This is the middle link of a cord-driven little finger that lies on the back of the wearer's own. Its two hinge pins, 3 mm thick and 12 mm long, stand 17 mm apart. At the rear pin it meets a fork with a 6 mm slot, whose floor is 5.7 mm behind the pin and whose ends reach 5.5 mm past it; that joint bends 40°. At the front pin it takes a 5.5 mm wide tongue that reaches 4.9 mm back, on a link whose body begins 5.5 mm ahead; that joint bends 30°. Both joints must stop when straight. A closing cord runs 3.4 mm below the pins and an opening cord 4.5 mm above them, each 0.8 mm thick and pulling up to 113 N. The neighbours are 13.8 and 13.4 mm across. Make 20 a year.

Two hinges, two cord ways and two stops have to fit in 17 mm, which is why I sinter the link in PA12 as one piece.

The rear end is a 5.5 mm tongue with a 4.9 mm nose, which turns clear of the fork's floor. A heel under it lands on that floor at 40°. The front end is a fork with a 6 mm slot. The backs stay square, so the links butt when straight, and the fork's underside slopes away so that the next link can fold.

The fork grips its pin and the tongue runs free on the other. Each cheek holds about 2.7 mm of pin: 113 N / (2 x 2.7 x 3) = 7 MPa, which nylon carries easily.

The cords run in 2 mm bores. The closing cord's mouths are rounded to 1.5 mm, because it bends over them as the finger closes.

The model, in OpenSCAD:

```openscad
// Little middle.

$fn = 96;

eps = 0.01;
LEAD_IN = 0.3;
PRESS = 0.05;
CORD_D = 0.8;

diameters = [14, 13.8, 13.4, 13];
reach = 5.5;
tongue = 5.5;
arm = 3.4;
back = 4.5;
pin = 12;
middle = 17;
range = 40;

PIN_D = 3;
PIN_BORE = 3.2;
PIN_SPOT_D = 4.4;
FORK_PLAY = 0.25;
FLOOR_PLAY = 0.2;
NOSE_PLAY = 0.6;
HEEL_INSET = 0.5;
CORD_BORE = 2;
CORD_SLIT = 2;
CORD_MOUTH_R = 1.5;
FORK_RELIEF = 42;  // the fork's underside falls away so far
SEAM = 0.4;
SEAM_INSET = 2;

// Extrudes a profile drawn in x and z, centred on y = 0.
module extrude_xz(width) {
    rotate([90, 0, 0]) linear_extrude(width, center = true) children();
}

// A hole down from z = 0, with a chamfered mouth.
module bore(d, depth, lead = LEAD_IN) {
    rotate_extrude()
        polygon([
            [0, eps], [0, -depth], [d / 2, -depth], [d / 2, -lead],
            [d / 2 + lead, 0], [d / 2 + lead, eps]
        ]);
}

// A round nose at the origin, with a straight shank back to x = root.
module nose_outline(r, root) {
    circle(r);
    translate([root, -r]) square([-root, 2 * r]);
}

// Two plates on a web, round a pin at the origin, rooted at x = -neck. The opening cord wraps the web; the closing cord spans the joint below it.
// Under each plate stands a heel, on which the floor of the fork's slot lands at that bend.
module tongue(neck, bend) {
    nose = reach - NOSE_PLAY;
    web = back - CORD_D / 2;
    slot_floor = reach + FLOOR_PLAY;
    root = -neck - 0.5;
    sole = HEEL_INSET - min(diameters) / 2;

    difference() {
        union() {
            extrude_xz(tongue) intersection() {
                rotate(-bend) translate([slot_floor - 3 * neck, -2 * neck])
                    square([3 * neck, 2 * neck]);
                translate([root, sole]) square([3 * neck, -sole]);
            }
            hull() {
                extrude_xz(tongue - 2 * LEAD_IN) nose_outline(nose, root);
                extrude_xz(tongue) nose_outline(nose - LEAD_IN, root);
            }
        }
        // the slit, all round the web
        extrude_xz(CORD_SLIT) difference() {
            square(4 * neck, center = true);
            difference() {
                nose_outline(web, root);
                translate([-2 * neck, CORD_BORE / 2 - arm - web])
                    square([4 * neck, web]);
            }
        }
        for (side = [-1, 1])
            rotate([side * 90, 0, 0]) translate([0, 0, tongue / 2])
                bore(PIN_BORE - PRESS, tongue - 1);
    }
}

// Rounds the floor of the closing cord's way, at z = -depth, where it leaves a face at x = 0 toward +x
module cord_mouth(depth) {
    r = CORD_MOUTH_R;
    extrude_xz(CORD_BORE - 0.2)
        translate([-r, 0.1 - depth - r]) difference() {
            square([r + eps, r + 0.5]);
            circle(r);
        }
}

// What is cut from a segment that ends at x = reach past a pin at the origin. Its back stays square, as the stop when straight.
module fork(reach, relief) {
    r = reach - 0.4;
    far = diameters[0];
    slot_floor = -reach - FLOOR_PLAY;
    steps = 24;
    slant_end = [
        r * cos(relief) - far * sin(relief),
        -r * sin(relief) - far * cos(relief)
    ];

    extrude_xz(2 * far)
        polygon(concat(
            [for (i = [0 : steps]) let (a = -relief * i / steps) [r * cos(a), r * sin(a)]],
            [slant_end, [slant_end[0], -2 * far], [far, -2 * far], [far, 0]]
        ));
    translate([slot_floor, 0, 0]) {
        translate([0, -tongue / 2 - FORK_PLAY, -far])
            cube([2 * far, tongue + 2 * FORK_PLAY, 2 * far]);
        cord_mouth(arm + CORD_BORE / 2);
    }
    // the pin is pressed flush with these spot faces
    for (side = [-1, 1])
        rotate([side * 90, 0, 0]) translate([0, 0, pin / 2]) {
            bore(PIN_D - PRESS, pin / 2);
            cylinder(d = PIN_SPOT_D, h = far);
        }
}

// The centre of the circle through three points.
function arc_centre(a, b, c) =
    let (
        d = 2 * (a[0] * (b[1] - c[1]) + b[0] * (c[1] - a[1]) + c[0] * (a[1] - b[1])),
        aa = a * a, bb = b * b, cc = c * c
    )
    [
        (aa * (b[1] - c[1]) + bb * (c[1] - a[1]) + cc * (a[1] - b[1])) / d,
        (aa * (c[0] - b[0]) + bb * (a[0] - c[0]) + cc * (b[0] - a[0])) / d
    ];

// A segment's body along x, a little full in the middle, with fine seams round it.
module barrel(start, end, d0, d1, seams = []) {
    first = [start, d0 / 2];
    last = [end, d1 / 2];
    centre = arc_centre(first, [(start + end) / 2, (d0 + d1) / 4 + 0.1], last);
    r = norm(first - centre);
    a0 = atan2(first[1] - centre[1], first[0] - centre[0]);
    a1 = atan2(last[1] - centre[1], last[0] - centre[0]);
    steps = 32;

    // the profile holds the radius in x and the length in y
    function side(t) =
        let (a = a0 + (a1 - a0) * t)
        [centre[1] + r * sin(a), centre[0] + r * cos(a)];

    rotate([0, 90, 0]) rotate_extrude() difference() {
        polygon(concat(
            [[0, start]],
            [for (i = [0 : steps]) side(i / steps)],
            [[0, end]]
        ));
        for (seam = seams)
            translate(side((seam - start) / (end - start))) circle(SEAM, $fn = 4);
    }
}

module cord_bores(start, end) {
    for (z = [-arm, back])
        translate([start - eps, 0, z]) rotate([0, 90, 0])
            cylinder(d = CORD_BORE, h = end - start + eps);
}

difference() {
    union() {
        barrel(reach, middle + reach, diameters[1], diameters[2],
               [middle - reach - SEAM_INSET, middle - reach + SEAM_INSET]);
        rotate(180) tongue(reach, range);
    }
    translate([reach, 0, 0]) rotate(180) cord_mouth(arm + CORD_BORE / 2);
    translate([middle, 0, 0]) fork(reach, FORK_RELIEF);
    cord_bores(reach, middle);
}
```
